The idler pinion of a gripper turns back and forth through 115°, 60 times a minute, on a fixed axle. Heights are from the floor of the pinion's pocket.

- Below the floor: a blind hole in an aluminium body, 6 mm in diameter and 6 mm deep. Its last 0.5 mm is only 5.8 mm wide.
- Pinion: steel, 6 mm bore, from 0 to 7.5 mm.
- Above: a cover with a blind 6 mm hole, open at 8.2 mm and closed at 10.5 mm. The cover is fitted last, from above.
- Radial load: 282 N at a height of 4 mm when one finger is blocked; little otherwise.
- Greased, and replaceable without a press.

Annual need: 5,000.

Since both holes are blind, the axle needs no fastening: body and cover shut it in. It is 16 mm long in 16.5 mm of room, so the cover never lands on it, and it still reaches 1.8 mm into the cover.

A diameter of 5.97 mm gives a slip fit in all three 6 mm holes. The axle drops in by hand and comes out again without a press. Held at both ends, it bends under 282 N with about 30 MPa, so wear decides the material and not strength.

I use 420 stainless, hardened to about 50 HRC and ground centreless after turning. It gives the rocking pinion a hard, smooth track and does not rust if the grease runs thin.

The lower end has a slim cone, 1 mm long. It finds the hole easily and enters the narrower 5.8 mm bottom without jamming. The upper end has a plain 0.3 mm chamfer.

The model, in OpenSCAD:

```openscad
// Pinion axle, upright on its coned end: z = 0 is the bottom of the body's hole, 6 mm below the pocket's floor.

$fn = 96;

EDGE = 0.3;
AXLE = 6;
AXLE_L = 16;
AXLE_PLAY = 0.03;
AXLE_NOSE = 1;

r = (AXLE - AXLE_PLAY) / 2;

module axle() {
    rotate_extrude()
        polygon([
            [0, 0],
            [r - EDGE, 0],
            [r, AXLE_NOSE],
            [r, AXLE_L - EDGE],
            [r - EDGE, AXLE_L],
            [0, AXLE_L]
        ]);
}

axle();
```
